Inside the wing of an unmanned aircraft, one fitting over each of two rotor booms must pass the boom's bolt loads, up to 1.1 kN upward and 0.8 kN downward at a station, into two spar tubes. With y aft of the leading edge and z above the wing's flat underside, in mm, the tubes are 40 across at y 158, z 32.5 and 16 across at y 275, z 17; an M6 bolt stands at y 70 in a 10 mm sleeve whose 18 mm flange bears at z 40.5, under a 40 mm opening in the upper skin, and two M5 bolts stand 20 apart at y 254 in 8 mm sleeves whose 11 mm flanges bear at z 20.5. It also receives a 10 mm lock pin along the span at y 123, z 28 with an M4 screw from above, a connector from below at y 206 (flange 42 × 38 × 5, screws at ±15.5 and ±12, body 20 × 38 up to z 10 with its wires above, and a 5 mm guide pin 15.5 outboard that reaches z 14), and a 4 mm cable along the span at y 236, z 22. The wing is about 56 thick with 1.5 mm skins, and 120 fittings are needed a year.

Holes run in two directions through a curved block, and only 120 are made a year. Powder-printed PA12 gives that shape without tooling or set-ups.

The fitting is 48 mm wide and runs from 46 to 287 mm behind the leading edge, so it takes in both spars and every bolt. Pockets from both sides leave an I-section: a 4 mm web and 2.35 mm flanges that are bonded to the skins. Round each spar there is a boss with a 2.35 mm wall, of which the upper skin leaves only 1.05 mm over the main tube, where it is bonded to both, and the tubes have 0.3 mm of play for adhesive.

The metal sleeves carry the bolts' clamping, so the nylon does not creep under it. The lock pin's bore is 10.6 mm, because that pin is pushed in at each rigging. A 7.5 mm pad over the connector's flange takes its four screws, and is open in the middle for the connector's body and wires.

The model, in FreeCAD:

```python
"""Boom hard point.

x runs along the span from the fitting's middle, y aft from the wing's leading edge; the wing's flat underside lies at z = 570.
"""

import FreeCAD as App
import Part
from FreeCAD import Vector
from math import acos, atan2, cos, degrees, hypot, radians, sin, tan

SKIN_BOND = 0.15
SLIP = 0.3  # play of what is pushed into a laser-cut or printed hole and bonded there
CLEAR = {2: 2.4, 3: 3.4, 4: 4.5, 5: 5.5, 6: 6.6}
TAPPING = 2.9
CHORD = 400
WING_Z = 570
WING_UPPER = ((9, 50), (50, 40), (62, 28), (165, 12), (450, None))  # tangent arcs: radius at CHORD, slope where each ends
WING_LOWER = ((5.5, 45), (20, 28), (45, 14), (115, None))
CENTRE_WALL = 1.5
WING_EDGE = 1.6
WEB_T = 4
SPAR_Y = 158
SPAR_Z = 602.5
SPAR_D = 40
REAR_SPAR_Y = 275
REAR_SPAR_Z = 587
REAR_SPAR_D = 16
LOCK_Y = 123
LOCK_Z = 598
LOCK_D = 10
LOCK_PLAY = 0.6
LOOM_Y = 206
SERVO_LEAD_Y = 236
SERVO_LEAD_Z = 592
BOOM_BOLTS_Y = (70, 254)
BOLT_PAIR = 20
RECESS_D, FRONT_SEAT_Z, REAR_SEAT_Z, HARD_POINT_W = 40, 612, 592, 48
FRONT_SLEEVE, REAR_SLEEVE, SLEEVE_FLANGE = (CLEAR[6], 10, 18), (CLEAR[5], 8, 11), 1.5  # bore, tube, flange
PLUG_W = 20
PLUG_L = 38
PLUG_R = 5.5
PLUG_H = 14
PLUG_FLANGE = (42, 5)
PLUG_SCREWS = (15.5, 12)
GUIDE_PIN = (5, 15)
BODY_END = 320  # the aerofoil is drawn this far back, well aft of the fitting


def sind(angle):
    return sin(radians(angle))


def cosd(angle):
    return cos(radians(angle))


def tand(angle):
    return tan(radians(angle))


def corners(x, y):
    return [(a * x, b * y) for a in (1, -1) for b in (1, -1)]


def rounded_box(w, l, h, radius):
    box = Part.makeBox(w, l, h, Vector(-w / 2, -l / 2, 0))
    upright_edges = [e for e in box.Edges if abs(e.CenterOfMass.z - h / 2) < 1e-3]
    return box.makeFillet(radius, upright_edges)


def rod(start, end, d):
    start, end = Vector(*start), Vector(*end)
    return Part.makeCylinder(d / 2, (end - start).Length, start, end - start)


def block(low, high):
    return Part.makeBox(*(b - a for a, b in zip(low, high)), Vector(*low))


def circles(arcs):
    """Centre, radius and the two slopes of each arc of one flank; a straight line runs on from the last to the trailing edge."""
    y, z, start, out = 0, 0, 90, []
    for radius, end in arcs:
        cy, cz = y + radius * sind(start), z - radius * cosd(start)
        if end is None:
            end = degrees(acos(radius / hypot(CHORD - cy, WING_EDGE - cz)) - atan2(CHORD - cy, WING_EDGE - cz))
        out.append((cy, cz, radius, start, end))
        y, z, start = cy - radius * sind(end), cz + radius * cosd(end), end
    return out


INCIDENCE = -circles(WING_LOWER)[-1][4]
WING_NOSE_Z = WING_Z + WING_EDGE * cosd(INCIDENCE) + CHORD * sind(INCIDENCE)
CENTRE_AT = App.Placement(Vector(0, 0, WING_NOSE_Z), App.Rotation(Vector(1, 0, 0), -INCIDENCE))
PLUG_HOLES = corners(*PLUG_SCREWS)


def flank(x, arcs, side, inset):
    """The edges of one flank from the nose aft, and the point where they end."""
    edges = []
    for cy, cz, radius, start, end in circles(arcs):
        r = radius - inset
        points = [Vector(x, cy - r * sind(a), side * (cz + r * cosd(a))) for a in (start, (start + end) / 2, end)]
        edges.append(Part.Arc(*points).toShape())
    tail = Vector(x, BODY_END, side * (cz + r / cosd(end) + (BODY_END - cy) * tand(end)))
    edges.append(Part.LineSegment(points[-1], tail).toShape())
    return edges, tail


def body(start, end, inset):
    """The room inside the aerofoil between two places along the span."""
    upper, top = flank(start, WING_UPPER, 1, inset)
    lower, bottom = flank(start, WING_LOWER, -1, inset)
    wire = Part.Wire(upper + [Part.LineSegment(top, bottom).toShape()] + lower[::-1])
    solid = Part.Face(wire).extrude(Vector(end - start, 0, 0))
    return solid.transformed(CENTRE_AT.toMatrix())


def hard_point(front, rear, locks):
    """Bonded on both spar tubes and to both skins; it holds the bolts' sleeves and the wing's receptacle."""
    half, top = HARD_POINT_W / 2, WING_Z + CHORD
    start, end = front - RECESS_D / 2 - 4, max(rear + 10, REAR_SPAR_Y + 12)
    upright = lambda x, y, d, low=WING_Z - 1: rod((x, y, low), (x, y, top), d)
    spanwise = lambda y, z, d: rod((-half - 1, y, z), (half + 1, y, z), d)
    pair = (BOLT_PAIR / 2, -BOLT_PAIR / 2)
    fitting = body(-half, half, CENTRE_WALL + SKIN_BOND)
    fitting = fitting.common(block((-CHORD, start, 0), (CHORD, end, top)))

    # pockets from both sides leave two flanges, a web, the connector's pad, and bosses round the holes for tubes, bolts and lock pin
    pockets = Part.makeCompound([body(a, b, CENTRE_WALL + 2.5) for a, b in ((-half - 1, -WEB_T / 2), (WEB_T / 2, half + 1))])
    pockets = pockets.cut([spanwise(SPAR_Y, SPAR_Z, SPAR_D + 5), spanwise(REAR_SPAR_Y, REAR_SPAR_Z, REAR_SPAR_D + 5),
                           upright(0, front, FRONT_SLEEVE[2] + 2), upright(0, front, RECESS_D + 5, FRONT_SEAT_Z - 5),
                           *(upright(x, rear, REAR_SLEEVE[2] + 5) for x in pair)])
    pockets = pockets.cut(block((-CHORD, LOOM_Y - PLUG_L / 2 - 2.5, 0), (CHORD, LOOM_Y + PLUG_L / 2 + 2.5, WING_Z + PLUG_FLANGE[1] + 7.5)))
    if locks:
        pockets = pockets.cut([spanwise(LOCK_Y, LOCK_Z, LOCK_D + 7), upright(0, LOCK_Y, 14, LOCK_Z)])
    fitting = fitting.cut(pockets)

    # the receptacle is screwed into a pad from below, and comes out again on its wires
    plug_at = Vector(0, LOOM_Y, WING_Z)
    fitting = fitting.cut(rounded_box(PLUG_FLANGE[0] + 0.6, PLUG_L + 0.6, PLUG_FLANGE[1], PLUG_R).translated(plug_at))
    fitting = fitting.cut(rounded_box(PLUG_W + 0.6, PLUG_L + 0.6, PLUG_H, PLUG_R).translated(plug_at))
    for spots, d in ((PLUG_HOLES, 0.8 * TAPPING), ([(s * PLUG_SCREWS[0], 0) for s in (1, -1)], GUIDE_PIN[0] + 1)):
        fitting = fitting.cut([Part.makeCylinder(d / 2, PLUG_H, plug_at + Vector(x, y, 0)) for x, y in spots])

    fitting = fitting.cut(spanwise(SERVO_LEAD_Y, SERVO_LEAD_Z, 10))
    fitting = fitting.cut([spanwise(SPAR_Y, SPAR_Z, SPAR_D + SLIP), spanwise(REAR_SPAR_Y, REAR_SPAR_Z, REAR_SPAR_D + SLIP),
                           upright(0, front, FRONT_SLEEVE[1] + SLIP), upright(0, front, RECESS_D, FRONT_SEAT_Z - SLEEVE_FLANGE)])
    for x in pair:
        fitting = fitting.cut([upright(x, rear, REAR_SLEEVE[1] + SLIP), upright(x, rear, REAR_SLEEVE[2] + 0.4, REAR_SEAT_Z - SLEEVE_FLANGE)])
    if locks:
        fitting = fitting.cut([spanwise(LOCK_Y, LOCK_Z, LOCK_D + LOCK_PLAY), upright(0, LOCK_Y, CLEAR[4], LOCK_Z - 8),
                               upright(0, LOCK_Y, 8, FRONT_SEAT_Z)])
    return fitting.removeSplitter()


result = hard_point(*BOOM_BOLTS_Y, True)
Part.show(result)
```
